A folded 2 mm sheet-steel cover of about 1.7 kg hides the hoses on a moving carriage. Its top is already screwed to an upper lug. Your part fixes it a second time, to the underside of another lug, 107.5 mm below.

Take the inside face of the cover's wall as datum. The lug has two M5 threads 15 mm from that face and 34 mm apart, and its edge is 4 mm from the wall. A hose bundle comes down through an 18 mm hole in the lug, centred 23 mm from the wall and, measured along the wall, 34 mm beyond one of the threads. Keep clear of it.

The part is joined permanently to the cover, so expect a position error there. It carries only the cover's weight and knocks. 1,500 a year.

With under 20 N to carry, stiffness in handling matters more than strength. A flat piece of the cover's own 2 mm DC01 sheet does the job and welds to the wall without burning through either side.

It is 27 mm deep and 60 mm long. The depth takes the screws 15 mm out from the wall and leaves 12 mm of sheet beyond their centres. On the hose side it ends 11 mm short of the hole's edge.

The top fixing already sets where the cover sits, so the tab must not fight it. Its two holes are 6.5 mm for M5 screws, which lets it shift 0.75 mm any way in its own plane to absorb the weld's error. They do nothing for its height, and the two lugs are welded on too, so they may stand 1 mm further apart than drawn. The tab is therefore welded on with a 109 mm spacer between it and the underside of the cover's top. It then slides under the lug with 1.5 mm to spare, or 0.5 mm at worst. M5 washers, 1 mm thick, fill the gap between tab and lug as far as they go, and the screws draw the thin sheet up the rest. There are no bends: the tab is laser-cut, welded to the cover and powder coated with it.

CAD program (OpenSCAD, mm):

```openscad
// Cover tab. The inside face of the cover's wall lies at x = 55; y runs along the wall, with the hose hole toward +y; the face at z = 2 lies toward the lug.

$fn = 96;
eps = 0.01;

SHEET = 2;  // thickness of the cover and of this tab
COVER_X = [-50, 57];
// the cover's fixing tabs
TAB_X = 28;
TAB_Y = [-164, -104];
TAB_SCREWS = [[40, -152], [40, -118]];

difference() {
    translate([TAB_X, TAB_Y[0], 0])
        cube([COVER_X[1] - SHEET - TAB_X, TAB_Y[1] - TAB_Y[0], SHEET]);

    for (p = TAB_SCREWS)
        translate([p[0], p[1], -eps])
            cylinder(r = 3.25, h = SHEET + 2 * eps);
}
```
